- Finger grip for the sliding bottom of a wooden tissue box. Shut, it also completes the rim on which the box stands.
- It goes under the trailing end of a 3 mm MDF board, 128.5 mm wide, whose underside is 6 mm above the table.
- Datum: the box's end face and centre line. The grip must be flush with that face when shut.
- Above the board is an end wall, 14 mm thick with its veneer.
- Corner posts stand 67.5 mm either side of the centre line, over the last 7.5 mm of the length.
- The side walls' lower edges are cut at 45°: 61 mm from the centre line at 14 mm in, widening toward the end.
- Wear lets the board go up to 1 mm further in; the grip mustn't stop it.
- A fingertip pulls with up to 10 N.
- 500 a year.

The space under the board is 6 mm, so the strip is 6 mm thick and reaches the table. It is 14 mm wide, matching the wall above, and its inner edge is the step behind which a fingertip hooks.

At 134 mm long it clears each post by 0.5 mm. The inner corners are cut 7 mm at 45°, parallel to the side walls' cuts. That brings the inner edge to 60 mm from the centre line, against their 61 mm, and leaves the 1 mm of travel for wear.

Pine is enough. Glued over about 1,780 mm² of board, 10 N makes 0.006 MPa of shear. Two pins back up the glue. They stand 7 mm from the strip's ends, where pine splits easily, so they get 0.8 mm pilot holes, 120 mm apart.

It is crosscut from planed strip, then mitred and drilled on the router.

The model, in FreeCAD:

```python
"""Pull strip. Outer edge at x = 0, outer face on z = 0."""

import FreeCAD as App
import Part
from FreeCAD import Vector

CAVITY_W = 122
WALL_T = 13
FACING_T = 1
BODY_W = CAVITY_W + 2 * WALL_T
WIDTH = BODY_W + 2 * FACING_T
STRIP = 7.5
PLAY = 0.5
LIP = 6  # from the rim to the board's underside
TAKE_UP = 1  # travel left for scatter and wear before the mitres meet
PULL_W = WALL_T + FACING_T
PULL_L = WIDTH - 2 * (STRIP + PLAY)
PULL_MITRE = (PULL_L - CAVITY_W) / 2 + TAKE_UP
PILOT_D = 0.8  # for the pins that stand near end grain
PULL_PIN_EDGE = 4.5
PULL_PIN_PITCH = 120
PULL_PINS = [(-PULL_PIN_EDGE, side * PULL_PIN_PITCH / 2) for side in (-1, 1)]

outline = Part.makePolygon([
    Vector(0, -PULL_L / 2, 0),
    Vector(0, PULL_L / 2, 0),
    Vector(-PULL_W + PULL_MITRE, PULL_L / 2, 0),
    Vector(-PULL_W, PULL_L / 2 - PULL_MITRE, 0),
    Vector(-PULL_W, -PULL_L / 2 + PULL_MITRE, 0),
    Vector(-PULL_W + PULL_MITRE, -PULL_L / 2, 0),
    Vector(0, -PULL_L / 2, 0),
])
pull = Part.Face(outline).extrude(Vector(0, 0, LIP))
pull = pull.cut([Part.makeCylinder(PILOT_D / 2, LIP + 2, Vector(x, y, -1)) for x, y in PULL_PINS])

result = pull
Part.show(result)
```
